Each motor of a quadcopter sits on a pair of identical plates, one above and one below the end of its arm. Eight are needed a year. Datum: motor axis, x outward along the arm.

- Motor: 27.8 mm across, with four M3 threads, two 16 mm apart on the 45° diagonal and two 19 mm apart on the other. The threads run through a 5 mm base with windings above; the screws are M3 x 6.
- A 7 mm shaft clip stands out below the base.
- Air must reach the base's 5.5 mm openings at (0, ±10).
- Three leads, 1.9 mm each, leave the motor toward +x and turn down into the arm, whose end is at x = 17. They need protection from knocks.
- The plates bolt to blocks 5 mm thick along x, with M3 at x = 14.5 and -18, y = ±11.5.
- Thrust: 10.3 N upward. Mass at the arm's end should be low.

Thrust hardly loads this plate. Between the blocks it spans 27.5 mm, and its weakest section, across the bore and air holes, has 12.5 mm of metal: 10.3 x 27.5 / 4 / 3.0 mm³ = 24 MPa. Aluminium 7075-T6 takes many times that.

The screws set a lower limit on thickness. At 1.2 mm an M3 x 6 enters 4.8 mm of the 5 mm base and stops short of the windings; below 1 mm it would come through.

The outline is 46.5 x 32 mm with 4.5 mm corners, cut by laser. An 8.5 mm centre hole clears the shaft clip, and two 5.5 mm holes continue those air openings. At the outer end a notch 9 mm wide and 6 deep lets the leads turn down, between two ears that reach 7 mm past the arm's end and take the knocks. One pattern serves above and below.

The model, in build123d:

```python
"""Motor plate."""

from math import cos, radians, sin
from build123d import *

PLATE_T = 1.2
M3_CLEAR = 3.2
TIP_CLAMPS = (14.5, -18)
BOLT_PITCH = 23
MOUNT_IN, MOUNT_OUT, MOUNT_W = -22.5, 24, 32
LEAD_NOTCH_X, LEAD_NOTCH_W = 18, 9
MOUNT_BORE = 8.5  # passes the shaft's clip
MOTOR_HOLES = (16, 19)  # standard base pattern, M3
BASE_VENT_D, BASE_VENT_R = 5.5, 10
MOTOR_SCREWS = [(p / 2 * cos(radians(a)), p / 2 * sin(radians(a))) for p, a in zip(MOTOR_HOLES * 2, range(45, 360, 90))]
SIDES = (-1, 1)
MOUNT_BOLTS = [(x, side * BOLT_PITCH / 2) for x in TIP_CLAMPS for side in SIDES]

with BuildPart() as plate:
    with BuildSketch() as face:
        with Locations(((MOUNT_IN + MOUNT_OUT) / 2, 0)):
            Rectangle(MOUNT_OUT - MOUNT_IN, MOUNT_W)
        fillet(face.vertices(), 4.5)
        with Locations((MOUNT_OUT, 0)):  # the motor leads turn into the tube between two ears
            RectangleRounded(2 * (MOUNT_OUT - LEAD_NOTCH_X), LEAD_NOTCH_W, 2, mode=Mode.SUBTRACT)
        fillet([v for v in face.vertices().group_by(Axis.X)[-1] if abs(v.Y) < LEAD_NOTCH_W], 2)
        Circle(MOUNT_BORE / 2, mode=Mode.SUBTRACT)
        with GridLocations(0, 2 * BASE_VENT_R, 1, 2):  # air for the motor's vents
            Circle(BASE_VENT_D / 2, mode=Mode.SUBTRACT)
        with Locations(*MOTOR_SCREWS, *MOUNT_BOLTS):
            Circle(M3_CLEAR / 2, mode=Mode.SUBTRACT)
    extrude(amount=PLATE_T)

result = plate.part
```
